- Needed: 300 a year, to carry the front mounting plate of a track undercarriage on the frame's inboard wall.
- Datum: the wall's front edge, the ground and the track's centre plane; "inboard" is measured from that plane.
- Wall: face 90 mm inboard, running rearward from the datum. A bar inside stiffens it from 250 to 262 mm high.
- Mounting plate: back face 200 mm inboard, from 270 mm ahead of the datum to 145 behind, and from 267 to 592 mm high. The loader bears on its other face, 220 mm inboard.
- An upright 10 mm web, 75 to 85 mm behind the datum, also joins wall and plate; its foot is 279 mm high.
- Keep clear: the front wheel's bolt, 253 mm high, with an 18.5 mm radius over its washer. It reaches 107 mm inboard and moves from 232 to 127 mm ahead of the datum.
- Worst load: 33 kN vertically at the plate, with the loader on its nose. Mud and stones.

33 kN acting 130 mm from the wall is 4.3 kN m. A bare 10 mm floor, welded over 165 mm of wall, would see about 1,560 MPa in bending. The web must therefore carry the bending, and this part serves as its lower flange and as the front side of the box.

One 10 mm S355 blank, laser cut and bent once through 90° at 20 mm inside radius, gives both sides without a corner weld. The floor's underside is at 269 mm, 7 mm above the stiffening bar, so its force enters the wall close to where it is backed. Behind the web the floor spreads into a toe along the wall, which lengthens the weld.

Ahead of the wall the free edge slants back to 120 mm inboard, at least 7 mm clear of the wheel's bolt over its travel. The front side rises to 390 mm and tapers to 25 mm wide at its top.

CAD program (FreeCAD, mm):

```python
"""Front bracket. It is drawn with its front side lying flat, the front face at z = 0: x points down, y outboard and z to the rear.
The origin lies on the track's centre plane, 260 mm ahead of the wall's front edge and 269 mm above the ground."""

import FreeCAD as App
import Part
from FreeCAD import Vector

INNER, WALL = 80, 10
OUTER = INNER + WALL
NOSE_X = -590
BRACKET_Z = 269
FRONT_BRACKET_X = -850
BRACKET_TOE = -425
MOUNT_T = 20
MOUNT_Y = -220

MOUNT_BACK = MOUNT_Y + MOUNT_T


def outline(*points):
    """A face through points."""
    return Part.Face(Part.makePolygon([*points, points[0]]))


def front_bracket():
    """Front side and floor. The floor meets the wall just above the stiffening bar and spreads into a toe; ahead of the wall it leaves
    room for the front wheel's bolt."""
    radius = 2 * WALL
    bend = radius + WALL
    a, top, clear = -bend, BRACKET_Z - 390, -OUTER - 30

    front = outline(
        Vector(top, MOUNT_BACK, 0),
        Vector(a, MOUNT_BACK, 0),
        Vector(a, clear, 0),
        Vector(a - 20, clear, 0),
        Vector(top, MOUNT_BACK + 25, 0),
    ).extrude(Vector(0, 0, WALL))

    section = outline(
        Vector(a, MOUNT_BACK, 0),
        Vector(a, clear, 0),
        Vector(a, clear, WALL),
        Vector(a, MOUNT_BACK, WALL),
    )
    corner = section.revolve(Vector(a, 0, bend), Vector(0, -1, 0), 90)

    floor_points = [
        (BRACKET_TOE - 25, MOUNT_BACK),
        (BRACKET_TOE - 25, -OUTER - 50),
        (BRACKET_TOE, -OUTER - 8),
        (BRACKET_TOE, -OUTER),
        (NOSE_X, -OUTER),
        (NOSE_X - 130, clear),
        (FRONT_BRACKET_X + bend, clear),
        (FRONT_BRACKET_X + bend, MOUNT_BACK),
    ]
    points = [Vector(0, y, x - FRONT_BRACKET_X) for x, y in floor_points]
    floor = outline(*points).extrude(Vector(-WALL, 0, 0))
    rounded = [p + Vector(-WALL / 2, 0, 0) for p in (points[1], points[5])]
    edges = [e for e in floor.Edges if any((e.CenterOfMass - p).Length < 0.01 for p in rounded)]
    floor = floor.makeFillet(60, edges)

    return front.multiFuse([corner, floor]).removeSplitter()


result = front_bracket()
Part.show(result)
```
